This link joins shoulder and elbow of a 150 kg handling robot. Datum: shoulder axis; X toward the elbow, Y forward; depths outward from the shoulder reducer's face.

1. Shoulder reducer: 330 mm pilot, 30 deep; 24 M12 on 365.
2. Elbow reducer, same side, at X 1,250, depth 70: 250 pilot, 46 deep; 24 M10 on 276.
3. Peak torques: 17.5 and 9.3 kNm.
4. Two 30 mm stop pins, 140 long, half standing out toward the reducers' side: at X 236, depth 76, taking 105 kN; and 182 from the elbow axis at 105° from X, depth 106, taking 70 kN.
5. At its lowest the arm meets a fixed 50 mm sleeve (radius 244, 112° from X, depths 36 to 86) with 105 kN.
6. A 40 mm harness passes inside, between conduit clamps on the outer face at X 310 and 1,210: 62 mm collars, four M5 on 88.
7. 60 a year.
8. Two angle scales on the reducers' side, depth 105, each on two M4: at radius 306 from the shoulder axis, 12.5° to either side of X; and at radius 226 from the elbow axis, 15° to either side of the line back to the shoulder.
9. A setting gauge for each joint's zero, in a radial 6 mm hole, 10 deep: in the shoulder end at 90° from X, depth 18; in the elbow end on X, depth 120.

A closed box suits a link that is bent by the drives and twisted by a load hanging to one side of it. It also gives the harness a way inside. With two hubs, several bosses and 60 pieces a year, I cast it in sand round one core. Ductile iron gives stiffness, and it yields rather than cracks in a crash.

Midway the box is about 216 × 212 mm with an 11 mm wall. Even the full 17.5 kNm puts only some 30 MPa there, so strength doesn't set the wall.

Both reducer seats open to the same side, so they are milled in one holding and their axes come out parallel. Each pin sits 70 mm deep in a boss of its own, and a pad ties the shoulder pin's boss to the hub. An ear reaches 274 mm from the shoulder axis, and the oblong boss on it meets the fixed sleeve.

Two bosses on the outer face carry the conduit clamps round 66 mm ports. A hand hole of 96 × 62 mm opens the shoulder end.

The model, in CadQuery:

```python
"""Upper arm. Z points to the reducers' side, and the shoulder reducer's face lies at Z = -120: a depth d is at Z = -120 - d."""

import math
import cadquery as cq

UPPER_ARM = 1250
EDGE = 0.5  # lead-in chamfer of turned steps and bores, and the break of milled edges
BURR = 0.3
DRAFT, STOCK = 1.2, 3  # castings: degrees, and metal left for machining
DRILL_POINT = 118
PITCH = {3: 0.5, 4: 0.7, 5: 0.8, 6: 1, 8: 1.25, 10: 1.5, 12: 1.75, 16: 2, 20: 2.5}
GAUGE = (6, 10)  # a joint is at its zero when one setting gauge drops into the two reamed holes on either side of it: across, deep


class MainJoint:
    """Shoulder or elbow; levels are along the axis, in the arm's Z. Case on the arm, carrier on the motor's side."""

    def __init__(self, outside, pilot, back, seat, case_screws):
        self.outside = outside
        self.pilot = pilot
        self.back = back  # the case's closed end
        self.seat = seat  # the arm's face
        self.case_screws = case_screws  # size, circle, count


J2 = MainJoint(395, 330, -150, -120, (12, 365, 24))
J3 = MainJoint(300, 250, -236, -190, (10, 276, 24))
STOP_PIN = 30
STOP_PIN_DEPTH = 70
SHOULDER_STOP = 236
ARM_PARTING, ARM_FACE, ARM_WALL = -260, -228, 11
ARM_ROWS = [(0, 140, -340, -200), (125, 142, -384, -190), (250, 128, -424, -224), (375, 118, -447, -228), (500, 112, -452, -228), (625, 108, -440, -228),
            (750, 105, -419, -228), (875, 103, -398, -228), (1000, 102, -394, -228), (1125, 106, -402, -228), (1250, 110, -398, -228)]  # X, half width, Z from and to
SHOULDER_HUB, ELBOW_HUB = (150, -356), (120, -412)  # radius and level of the outer face
EAR_ANGLE, EAR_REACH, EAR_WIDE, EAR_FACE, ARM_WINDOW = 97, 274, 92, -288, (84, -262, 96, 62)
EAR_STRIKER, STRIKER_TIP = (96, 80, 26), -168  # the oblong boss on the ear meets the lower stop: long, wide, radius of its corners
ARM_PORTS, PORT_D, PORT_BOSS = [(310, -450), (1210, -420)], 66, 110  # X, level of the boss
CLAMP_CIRCLE = 88
ARM_MOUNTS = [(235, -86), (235, 86), (955, -74), (955, 74)]
MOUNT_D = 9
ELBOW_STOP = 182
ELBOW_STOP_ANGLE = 105
SHOULDER_BOSS, ELBOW_BOSS, SCALE_LAND = -196, -226, -225
SHOULDER_SCALE = (306, 34, 28)
ELBOW_SCALE = (226, 44, 34)
ENDS = [(0, J2, SHOULDER_HUB), (UPPER_ARM, J3, ELBOW_HUB)]


def polar(radius, degrees):
    return radius * math.cos(math.radians(degrees)), radius * math.sin(math.radians(degrees))


def ring(diameter, count):
    """Points on a bolt circle; they straddle the x axis."""
    return [polar(diameter / 2, 180 / count + 360 * k / count) for k in range(count)]


def level(z, at=(0, 0), turn=0, down=False):
    """The workplane at height z; one that looks down keeps x and turns y over."""
    return cq.Workplane(cq.Plane(origin=(*at, z), xDir=(*polar(1, turn), 0), normal=(0, 0, -1 if down else 1)))


def side_face(radius, degrees, z, x=0):
    """The workplane that touches a barrel about the upright axis at x."""
    px, py = polar(radius, degrees)
    return cq.Workplane(cq.Plane(origin=(x + px, py, z), xDir=(0, 0, -1), normal=(*polar(1, degrees), 0)))


def tan(degrees):
    return math.tan(math.radians(degrees))


def turned(points, at=(0, 0)):
    """A closed outline of (radius, z), revolved about an upright axis."""
    outline = [p for p, q in zip(points, points[1:] + points[:1]) if math.dist(p, q) > 1e-6]
    return cq.Workplane("XZ", origin=(*at, 0)).polyline(outline).close().revolve(360, (0, 0, 0), (0, 1, 0))


def holes(face, points, d, depth, drill_d, drill_depth, edge=0):
    """Cutters for like holes in one face, whose z points out of the metal; edge is the chamfer of the mouth."""
    drill_tip = drill_depth + drill_d / 2 / tan(DRILL_POINT / 2)
    cutter = turned([(0, 0), (d / 2 + edge, 0), (d / 2, -edge), (d / 2, -depth), (drill_d / 2, -depth), (drill_d / 2, -drill_depth), (0, -drill_tip)]).val()
    return face.pushPoints(points).eachpoint(lambda at: cutter.moved(at), True)


def tapped(face, points, size, depth):
    pitch = PITCH[size]
    return holes(face, points, size, depth, round(size - pitch + 0.01, 1), depth + 2 * pitch)


def reamed(face, d, depth, edge=0):
    return holes(face, [(0, 0)], d, depth, d - 0.3, depth + 0.5, edge)


def break_lips(casting, points, d, above=-math.inf):
    """The sharp lips that holes along Z leave in a casting's curved skin."""

    def at_mouth(edge):
        if edge.geomType() == "LINE":
            return False
        p = edge.positionAt(0.5)
        return p.z > above and any(abs(math.dist((p.x, p.y), at) - d / 2) < 0.01 for at in points)

    return casting.edges().filter(at_mouth).chamfer(BURR)


def panel(length, width, radius):
    return cq.Sketch().rect(length, width).vertices().fillet(radius).reset()


def boss(d, z0, z1, at=(0, 0), angle=DRAFT):
    """A round boss, d across at z0, that narrows toward z1."""
    return turned([(0, z0), (d / 2, z0), (d / 2 - abs(z1 - z0) * tan(angle), z1), (0, z1)], at)


def cast_section(x, y0, y1, z0, z1, parting, low, high):
    """A link's section across X: widest at the parting, drafted both ways, with corner radii low and high."""
    up, down = (z1 - parting) * tan(1.5), (parting - z0) * tan(1.5)
    points = [(y1, parting), (y1 - up, z1), (y0 + up, z1), (y0, parting), (y0 + down, z0), (y1 - down, z0)]
    section = cq.Face.makeFromWires(cq.Wire.makePolygon([cq.Vector(*p) for p in points], close=True))
    for z, radius in ((z0, low), (z1, high)):
        section = section.fillet2D(radius, [v for v in section.Vertices() if abs(v.Center().y - z) < 1e-5])
    return section.moved(cq.Plane.named("YZ", (x, 0, 0)).location).outerWire()


def scale_outline(arc, grow=0):
    radius, wide, span = arc
    half = span / 2 + math.degrees(grow / radius)
    p = [polar(radius + side * (wide / 2 + grow), turn * half) for side, turn in ((-1, -1), (-1, 0), (-1, 1), (1, 1), (1, 0), (1, -1))]
    outline = cq.Sketch().arc(p[0], p[1], p[2]).segment(p[2], p[3]).arc(p[3], p[4], p[5]).segment(p[5], p[0]).assemble()
    return outline.vertices().fillet(3 + grow).reset()


def scale_screws(arc, turn=0, at=(0, 0)):
    ends = [polar(arc[0], turn + side * (arc[2] / 2 - math.degrees(8 / arc[0]))) for side in (-1, 1)]
    return [(x + at[0], y + at[1]) for x, y in ends]


ELBOW_STOP_AT = (UPPER_ARM + polar(ELBOW_STOP, ELBOW_STOP_ANGLE)[0], polar(ELBOW_STOP, ELBOW_STOP_ANGLE)[1])
STOP_BOSS, STOP_SEAT, STOP_PAD = 76, 60, (130, 116, 40)  # the pad ties the shoulder pin's boss to the hub


def hub(joint, outer):
    """The half section of an end of the upper arm."""
    r, top = joint.outside / 2, joint.seat + STOCK
    widest = r + (top - ARM_PARTING) * tan(DRAFT)
    points = [(0, outer[1]), outer, (widest - 1, ARM_PARTING - 26), (widest, ARM_PARTING - 1), (r, top), (0, top), (0, outer[1])]
    return (
        cq.Sketch()
        .polygon(points)
        .vertices(cq.selectors.NearestToPointSelector((*outer, 0)))
        .fillet(20)
        .reset()
        .vertices(cq.selectors.NearestToPointSelector((widest - 1, ARM_PARTING - 26, 0)))
        .fillet(30)
        .reset()
    )


def hub_room(joint, outer, x):
    r, wide = joint.pilot / 2 - STOCK, joint.outside / 2 - ARM_WALL - 1
    ring_end = joint.seat - 42
    return turned([(0, outer[1] + ARM_WALL), (outer[0] - 8, outer[1] + ARM_WALL), (wide, ARM_PARTING - 22), (wide, ring_end - 22), (r, ring_end), (r, joint.seat + 30), (0, joint.seat + 30)], (x, 0))


def arm_skin():
    """The upper arm's outside, as cast."""
    sections = [cast_section(x, -half, half, z0, z1, ARM_PARTING, 36, 14) for x, half, z0, z1 in ARM_ROWS]
    skin = cq.Workplane(obj=cq.Solid.makeLoft(sections))
    for x, joint, outer in ENDS:
        skin = skin.union(cq.Workplane("XZ", origin=(x, 0, 0)).placeSketch(hub(joint, outer)).revolve(360, (0, 0, 0), (0, 1, 0)))
    # the ear with its striker, the bosses of the stops and conduits, and the lands of the scales
    for z in (EAR_FACE, ARM_PARTING + 6):
        ear = level(ARM_PARTING, polar(EAR_REACH - 70, EAR_ANGLE), EAR_ANGLE, down=z < ARM_PARTING)
        skin = skin.union(ear.slot2D(140, EAR_WIDE).extrude(abs(z - ARM_PARTING), taper=3))
    striker = level(ARM_PARTING, polar(EAR_REACH - 6 - EAR_STRIKER[0] / 2, EAR_ANGLE), EAR_ANGLE)
    skin = skin.union(striker.placeSketch(panel(*EAR_STRIKER)).extrude(STRIKER_TIP - ARM_PARTING, taper=DRAFT))
    pad = level(ARM_FACE - 8, (SHOULDER_STOP + (STOP_BOSS - STOP_PAD[0]) / 2, 0))
    skin = skin.union(pad.placeSketch(panel(*STOP_PAD)).extrude(SHOULDER_BOSS + STOCK - (ARM_FACE - 8), taper=5))
    for z in (ELBOW_BOSS - STOP_PIN_DEPTH - 18, ELBOW_BOSS + STOCK):
        stop = level(ARM_PARTING, (ELBOW_STOP_AT[0] + 4, ELBOW_STOP_AT[1] - 15), ELBOW_STOP_ANGLE, down=z < ARM_PARTING)
        skin = skin.union(stop.slot2D(STOP_BOSS + 26, STOP_BOSS - 4).extrude(abs(z - ARM_PARTING), taper=3))
    for x, z in ARM_PORTS:
        skin = skin.union(boss(PORT_BOSS + 10, z + 36, z, (x, 0), 8))
    for x, turn, arc in ((0, 0, SHOULDER_SCALE), (UPPER_ARM, 180, ELBOW_SCALE)):
        skin = skin.union(level(SCALE_LAND, (x, 0), turn, down=True).placeSketch(scale_outline(arc, 4)).extrude(10))
    return skin


def arm_window():
    """The hand hole in the front of the shoulder end."""
    x, z, length, wide = ARM_WINDOW
    return cq.Workplane("XZ", origin=(x, 90, z)).slot2D(length, wide).extrude(-130)


def arm_room():
    w = ARM_WALL
    sections = [cast_section(x, w - half, half - w, z0 + w + 1, min(z1, ARM_FACE) - w, ARM_PARTING, 26, 8) for x, half, z0, z1 in ARM_ROWS]
    room = cq.Workplane(obj=cq.Solid.makeLoft(sections))
    for x, joint, outer in ENDS:
        room = room.union(hub_room(joint, outer, x))
    for x, z in ARM_PORTS:
        room = room.union(level(z - 30, (x, 0)).circle(PORT_D / 2).extrude(80))
    room = room.union(arm_window())
    return room.cut(boss(STOP_BOSS, ARM_FACE, SHOULDER_BOSS - STOP_PIN_DEPTH - 18, (SHOULDER_STOP, 0), 5))


arm = arm_skin().cut(arm_room())

for x, joint, _ in ENDS:
    r, pilot, seat, floor = joint.outside / 2, joint.pilot / 2, joint.seat, joint.back - 4
    arm = arm.cut(level(seat, (x, 0)).circle(r + 5).extrude(10))
    # a machined seat with a lead-in at its mouth
    arm = arm.cut(turned([(0, floor), (pilot, floor), (pilot, seat - EDGE), (pilot + EDGE, seat), (0, seat)], (x, 0)))
    # the chamfer round the barrel's milled end
    arm = arm.cut(turned([(r - EDGE, seat), (r + EDGE, seat), (r + EDGE, seat - 2 * EDGE)], (x, 0)))
    size, circle, count = joint.case_screws
    arm = arm.cut(tapped(level(seat, (x, 0)), ring(circle, count), size, 2 * size + 4))

# stop pins
for z, at in ((SHOULDER_BOSS, (SHOULDER_STOP, 0)), (ELBOW_BOSS, ELBOW_STOP_AT)):
    arm = arm.cut(level(z, at).circle(STOP_SEAT / 2).extrude(10))
    arm = arm.cut(reamed(level(z, at), STOP_PIN, STOP_PIN_DEPTH))

# clamp screws
for x, z in ARM_PORTS:
    arm = arm.cut(tapped(level(z, (x, 0), down=True), ring(CLAMP_CIRCLE, 4), 5, 10))

# scale screws
arm = arm.cut(tapped(level(SCALE_LAND), scale_screws(SHOULDER_SCALE) + scale_screws(ELBOW_SCALE, 180, (UPPER_ARM, 0)), 4, 8))

# gauge holes
arm = arm.cut(reamed(side_face(J2.outside / 2 + 0.5, 90, J2.seat - 18), *GAUGE, edge=EDGE))
arm = arm.cut(reamed(side_face(J3.outside / 2 + 1.5, 0, J3.seat - 50, UPPER_ARM), *GAUGE, edge=2 * EDGE))

# clamping holes
arm = arm.cut(holes(level(ARM_FACE + 25), ARM_MOUNTS, MOUNT_D, 236, MOUNT_D, 236))
arm = break_lips(arm, ARM_MOUNTS[:2], MOUNT_D, ARM_PARTING)  # where this pair comes out in the arm's rounded edge, it is only scraped
arm = break_lips(arm, ARM_MOUNTS[2:], MOUNT_D)

result = arm
```
